- Stands under each end of a shear's two side frames, spreads the weight on the floor and takes an anchor.
- The frame is a channel of 10 mm plate, 80 mm wide. Its lower edge stands 15 mm above the concrete.
- An arch is cut out of the frame's underside. It leaves 130 mm of standing edge at the front end and 140 mm at the rear.
- The anchor is M12, on the frame's centre line and 50 mm outside its end face. Its washer is 44 mm across, and a socket must reach the nut.
- Load: if the machine's estimated 1373 kg rock on two feet, 1373 x 9.81 / 2 = 6.7 kN on one. The cutting force closes within the frame.
- People walk past the ends of the frames.
- Indoors, level concrete, grinding dust.
- Make 240 a year, one shape for all four places.

With 15 mm between frame and floor, the foot can be a plain plate: 90 x 250 x 15 mm, laser cut from S235, drilled and welded on.

- **90 mm wide:** 5 mm stand out on each side of the 80 mm channel, as a ledge for the fillet weld.
- **160 mm under the frame:** this covers the standing edge at either end, 130 or 140 mm, so one shape serves all four places.
- **90 mm outside the frame:** the anchor's hole, 13.5 mm, lies 50 mm out. The washer then keeps 28 mm from the frame and 18 mm from the toe, so a socket goes straight down on the nut.
- **Thickness:** if an uneven floor bears on the toe's tip alone, 6700 N x 90 mm / (90 x 15² / 6) = 179 N/mm², below the 235 of the steel.
- **Toe corners of 25 mm radius:** they stick out where people walk.

The part in CadQuery (millimetres):

```python
"""Foot, from the anchor's axis on the floor. The toe points to +y, and the frame's end face stands at y = -50."""

import cadquery as cq

CLEAR = {4: 4.5, 5: 5.5, 6: 6.6, 8: 9, 10: 11, 12: 13.5, 16: 17.5}  # ISO 273 clearance holes
FOOT_W = 90
FOOT_L = 250
FOOT_T = 15
FOOT_TOE = 40
ANCHOR_D = 12

heel = FOOT_TOE - FOOT_L

foot = (
    cq.Workplane("XY", origin=(0, heel, 0))
    .box(FOOT_W, FOOT_L, FOOT_T, centered=(True, False, False))
    .faces("<Y").edges("|Z").fillet(10)
    .faces(">Y").edges("|Z").fillet(25)
    .faces(">Z").workplane(origin=(0, 0, 0))
    .hole(CLEAR[ANCHOR_D])
)

result = foot
```
